- 30,000 a year, for a drone whose pilot must see which side is the rear.
- The part brings light from an LED on the underside of a circuit board out through the body's rear wall.
- Datum: ball's centre, y forward, z up, x from the LED's middle; mm.
- LED: at y -18.7, shining down; nothing may stand higher than z -18.6 below it.
- Wall: outer face at y -21.9, 1.1 thick, with a window 3.4 wide, z -20.0 to -18.6.
- Body's floor: z -20.3.
- The part goes in from inside and must not be pushed out through the window.
- Knocks and falls, dry, 0 to 45 °C.

The light has to turn from down to rearward in a space under 2 mm high. A light pipe of clear polycarbonate does it in one piece. Its inner end is cut at 45° under the LED. Polycarbonate reflects totally beyond about 39°, so the bare slant is a mirror and needs no coating.

The pipe is 3.2 x 1.2 mm, which leaves 0.1 mm all round in the window, and it ends level with the wall's outer face. Small chamfers lead it in.

An ear 0.8 mm wide on each side bears on the inside of the wall. The ears stop the lens from going through, give the glue some area and take the gate away from the light's path. The mould's cavity is polished, since a rough slant would scatter the light.

CAD program (CadQuery, mm):

```python
"""Rear lens. A light pipe under the rear LED: its slanted end mirrors the light out through the rear wall."""

import math
import cadquery as cq

DRAFT = 1
WALL = 1.1
DECK_Z = -13.6  # top of the body, BODY_W across; below it the walls lean in by DRAFT
BODY_W = 44
LAMP_AT = (-15.4, -18.7)
LENS_W = 3.2
LENS_H = 1.2
LENS_TOP_Z = -18.7
LENS_EAR = 0.8


def tan(degrees):
    return math.tan(math.radians(degrees))


LENS_FACE_Y = (DECK_Z - LENS_TOP_Z) * tan(DRAFT) - BODY_W / 2

end = LAMP_AT[1] + LENS_H / 2
side = [
    (LENS_W / 2 - 0.3, LENS_FACE_Y),
    (LENS_W / 2, LENS_FACE_Y + 0.3),
    (LENS_W / 2, LENS_FACE_Y + WALL),
    (LENS_W / 2 + LENS_EAR, LENS_FACE_Y + WALL),
    (LENS_W / 2 + LENS_EAR, LENS_FACE_Y + 2 * WALL),
    (LENS_W / 2, LENS_FACE_Y + 2 * WALL),
    (LENS_W / 2, end),
]
lens = (
    cq.Workplane("XY", origin=(0, 0, LENS_TOP_Z))
    .polyline(side + [(-x, y) for x, y in reversed(side)])
    .close()
    .extrude(-LENS_H, taper=DRAFT)
)

mirror_z = LENS_TOP_Z - 0.2
below_mirror = (
    cq.Workplane("YZ")
    .polyline([(end, mirror_z), (end - LENS_H, mirror_z - LENS_H), (end, mirror_z - LENS_H)])
    .close()
    .extrude(LENS_W, both=True)
)

result = lens.cut(below_mirror)
```
